Each end of a cargo drone's two landing skids needs a foot that grips the ground, softens touchdown and closes the tube. The skid is a carbon tube, 16 mm outside and 12 mm inside, whose axis must lie 17 mm above the ground; in a hard landing one foot takes 250 N. Mud, rain and sun are normal, the foot must come off by hand for replacement, and 400 a year are needed.

Rubber does all three jobs in one piece, and EPDM stands sun and rain.

The foot is 34 mm across, which puts the tube's axis at 17 mm whichever way round it is pushed on. That leaves 9 mm of rubber under the tube to cushion the landing. The bore is 15.3 mm for a 16 mm tube, so it grips by stretch alone, without glue or screw. It is 25 mm deep, and a closed end 7 mm thick protects the tube's cut edge.

Both outer rims are rounded by 6 mm. The front part is 32 mm across, with a shallow waist behind it, so the rear band carries the weight on flat ground.

The mould splits along the foot's axis, which releases the waist. A slide forms the bore.

The model, in CadQuery:

```python
"""Skid foot."""

import cadquery as cq

TUBE_D = 16
SKID_Z = 17
FOOT_L = 32
FOOT_BORE = 15.3
FOOT_BORE_L = 25


def spun(*points):
    """A body of revolution about z, from (diameter, z) points."""
    return (
        cq.Workplane("XZ")
        .polyline([(d / 2, z) for d, z in points])
        .close()
        .revolve(360, (0, 0), (0, 1))
    )


d = 2 * SKID_Z
foot = spun((0, 0), (d - 2, 0), (d - 2, 15), (d - 4, 16), (d - 4, 17), (d, 18), (d, FOOT_L), (FOOT_BORE, FOOT_L), (FOOT_BORE, FOOT_L - FOOT_BORE_L), (0, FOOT_L - FOOT_BORE_L))
foot = foot.edges("<Z or >Z").filter(lambda e: e.radius() > TUBE_D / 2).fillet(6)

result = foot
```
